Rear wall of a gantry robot's carriage: it rides on four guide blocks and holds the travel drive. Positions (u right of the ram's axis, h above the beam's): blocks at u −140 and 116, h ±70, each with M8 on 45 x 57; gearbox at 30, 19.8, pilot 110, four M8 on a 130 circle, adjustable 0.5 up and down; side walls at u −182.5 and 107.5, up to h 310, with M6 at h 0, 140, 270 and 8 mm dowels at −70, 295; a bracket, M6 at 87.5, h 210 and 265; felt-wheel axle M10 at −55, 7.1; switches M12 x 1 at −140 and −70, h 122; oil lines at −50, ±70. A 130 mm square motor passes through at −103.8, 232, and another motor's plugs at u 30 above h 205. It carries 157 kg and 2.1 kN of drive force. In a runaway its side edges, at u −190 and 165, meet the end stops' shock absorbers at h 23: 455 J over a stroke of 50 mm, so at least 9.1 kN. 40 a year.

Four guide blocks need one flat face, and the drive must keep its place to them, so everything sits on a single plate. I mill it from 20 mm ground tooling plate in 6061: the faces come flat, and the plate adds little to the moving mass.

The outline follows its neighbours. It is 355 mm wide at the bottom, where a wing reaches u 165 to back the right-hand blocks. Above h 115 it narrows to the side wall. A window of 135 mm passes the motor with 2.5 mm a side, and an 80 x 105 mm notch clears the plugs.

The gearbox bore is 110 wide and 111 high. A screw from a notch in the lower edge slides the gearbox to set the gear backlash. Each side wall is located by one round hole and one slot, so the spacing of its two dowels need not be exact. The block screws are counterbored.

The part in build123d (millimetres):

```python
"""Back plate, drawn lying flat: x is u, y is h, and the guide blocks sit against z = 0. FRONT points to the plate's lower edge."""

import math
from build123d import *

X_RAIL_GAUGE = 140
RAIL_25 = dict(w=23, h=22, waist=16.6, hole=7, head=11, sink=9, top=36, gap=5.5, width=70, body=47, flange=14, length=84, steel=58, pitch=(45, 57), thread=8, deep=14)
PINION_TEETH, FELT_TEETH, PINION_TRAVEL = 30, 18, 200
TOOTH_PITCH = PINION_TRAVEL / PINION_TEETH
PINION_R, FELT_R = (z * TOOTH_PITCH / math.tau for z in (PINION_TEETH, FELT_TEETH))
X_RACK_LINE = 58  # pitch line above the lower rail
WALL = 20
SIDE_T = 15
BOX_LEFT = -190
BOX_RIGHT = 115
BOX_BOTTOM = -120
BOX_TOP = 310
WING_RIGHT, WING_TOP, CORNER_R = 165, 115, 10
X_BLOCKS = [(u, side * X_RAIL_GAUGE / 2) for u in (-140, 116) for side in (-1, 1)]
Z_RACK_LINE = -72
X_DRIVE = (30, X_RACK_LINE - X_RAIL_GAUGE / 2 + PINION_R)  # axes of the travel drive, its felt wheel and the ram's drive
X_FELT = (-55, X_RACK_LINE - X_RAIL_GAUGE / 2 + FELT_R)
Z_DRIVE = (Z_RACK_LINE - PINION_R, 232)
X_GEAR = dict(pilot=110, flange=115, corner=146, body=108, circle=130, mesh=(8, 40))  # size 115 planetary gearbox, and its mesh screw
Z_GEAR = dict(pilot=90, flange=100, corner=136, body=98, circle=120, mesh=(5, 8))  # size 100
MESH_TRAVEL = 0.5
MESH_NOTCH = (50, 55)
X_GEAR_PITCH, Z_GEAR_PITCH, MOTOR_PITCH = ((circle / math.sqrt(2),) * 2 for circle in (X_GEAR["circle"], Z_GEAR["circle"], 145))
MOTOR_WINDOW, PLUG_NOTCH = 135, (80, 105)
SIDE_U = (BOX_LEFT + SIDE_T / 2, BOX_RIGHT - SIDE_T / 2)
SIDE_BACK_H, BACK_DOWEL_H = (0, 140, 270), (-70, 295)
CHEEK_U = 87.5
CHEEK_DOWN = (45, 100)
X_SENSORS = [(-140, 122), (-70, 122)]
X_OIL_HOLES = [(-50, side * X_RAIL_GAUGE / 2) for side in (-1, 1)]
OIL_HOLE = 16
DOWEL_SLIP = 0.02
DOWEL_FLOAT = 2  # the second of two dowels enters a slot that is so much longer than wide
CLEAR = {4: 4.5, 5: 5.5, 6: 6.6, 8: 9, 10: 11, 12: 13.5, 16: 17.5, 20: 22}
SINK = {4: (8, 5), 5: (10, 6), 6: (11, 7), 8: (15, 9)}  # counterbores for ISO 4762 heads
LEAD_IN = 0.5
RIGHT = (1, 0, 0)
REAR = (0, 1, 0)
FRONT = (0, -1, 0)
UP = (0, 0, 1)
ABOVE = (Align.CENTER, Align.CENTER, Align.MIN)
CUT = Mode.SUBTRACT


def on(origin, normal=UP, x=None):
    """A place whose z is the normal."""
    return Location(Plane(origin, x_dir=x or (REAR if normal[0] else RIGHT), z_dir=normal))


def grid(pitch, at=(0, 0)):
    return [(at[0] + i * pitch[0] / 2, at[1] + j * pitch[1] / 2) for i in (-1, 1) for j in (-1, 1)]


def spots(face, points, z=0):
    """Places at the points of a face, which is a place or a height."""
    face = face if isinstance(face, Location) else Pos(0, 0, face)
    return [face * Pos(x, y, z) for x, y in points]


def boss(d, z0, z1, *places, mode=Mode.ADD):
    with Locations(*[place * Pos(0, 0, z0) for place in places or [Pos()]]):
        Cylinder(d / 2, z1 - z0, align=ABOVE, mode=mode)


def drill(face, points, d, depth):
    if points:
        boss(d, -depth, 0, *spots(face, points), mode=CUT)


def counterbore(face, points, d, depth, sink=None):
    drill(face, points, CLEAR[d], depth)
    drill(face, points, SINK[d][0], sink or SINK[d][1])


def dowel_pair(face, points, d, depth):
    """A reamed hole, and a slot that points at it."""
    hole, slot = points
    drill(face, [hole], d + DOWEL_SLIP, depth)
    with BuildSketch(Plane(spots(face, [slot])[0]), mode=Mode.PRIVATE) as shape:
        SlotOverall(d + DOWEL_FLOAT, d + DOWEL_SLIP, rotation=90 * (hole[0] == slot[0]))
    extrude(shape.sketch, -depth, mode=CUT)


def corner(sketch, *points):
    return [v for v in sketch.vertices() if any(math.dist((v.X, v.Y), p) < 0.01 for p in points)]


X_BLOCK_HOLES = [p for at in X_BLOCKS for p in grid(RAIL_25["pitch"], at)]
BACK_SIDE_HOLES = [(u, h) for u in SIDE_U for h in SIDE_BACK_H]
CHEEK_HOLES = [(CHEEK_U, BOX_TOP - down) for down in CHEEK_DOWN]
X_MESH_EDGE = on((X_DRIVE[0], BOX_BOTTOM + MESH_NOTCH[1], WALL / 2), FRONT)


def gearbox_seat(plate, size, at, edge, z):
    """An oblong bore with its lead-in at height z, and the thread of the mesh screw from the edge."""
    with BuildSketch(mode=Mode.PRIVATE) as bore, Locations(at):
        SlotOverall(size["pilot"] + 2 * MESH_TRAVEL, size["pilot"], rotation=90 * abs(edge.z_axis.direction.Y))
    extrude(bore.sketch, WALL, mode=CUT)
    chamfer(plate.edges(Select.LAST).filter_by_position(Axis.Z, z - 1, z + 1), LEAD_IN)
    drill(edge, [(0, 0)], *size["mesh"])


left, right, floor = X_DRIVE[0] - PLUG_NOTCH[0] / 2, X_DRIVE[0] + PLUG_NOTCH[0] / 2, BOX_TOP - PLUG_NOTCH[1]
with BuildPart() as plate:
    with BuildSketch() as shape:
        Polygon((BOX_LEFT, BOX_BOTTOM), (WING_RIGHT, BOX_BOTTOM), (WING_RIGHT, WING_TOP), (BOX_RIGHT, WING_TOP), (BOX_RIGHT, BOX_TOP),
                (right, BOX_TOP), (right, floor), (left, floor), (left, BOX_TOP), (BOX_LEFT, BOX_TOP), align=None)
        fillet(corner(shape, (BOX_RIGHT, WING_TOP), (right, floor), (left, floor)), CORNER_R)
        with Locations(Z_DRIVE):
            RectangleRounded(MOTOR_WINDOW, MOTOR_WINDOW, CORNER_R, mode=CUT)
        with Locations((X_DRIVE[0], BOX_BOTTOM)):
            RectangleRounded(MESH_NOTCH[0], 2 * MESH_NOTCH[1], CORNER_R, mode=CUT)
    extrude(amount=WALL)
    gearbox_seat(plate, X_GEAR, X_DRIVE, X_MESH_EDGE, WALL)
    for u in SIDE_U:
        dowel_pair(WALL, [(u, h) for h in BACK_DOWEL_H], 8, WALL)
    drill(WALL, X_OIL_HOLES, OIL_HOLE, WALL)
    drill(WALL, grid(X_GEAR_PITCH, X_DRIVE), 8, WALL)
    drill(WALL, [X_FELT], 10, WALL)
    drill(WALL, X_SENSORS, 12, WALL)
    drill(WALL, BACK_SIDE_HOLES, CLEAR[6], WALL)
    counterbore(WALL, X_BLOCK_HOLES, 8, WALL)
    counterbore(WALL, CHEEK_HOLES, 6, WALL)

result = plate.part
```
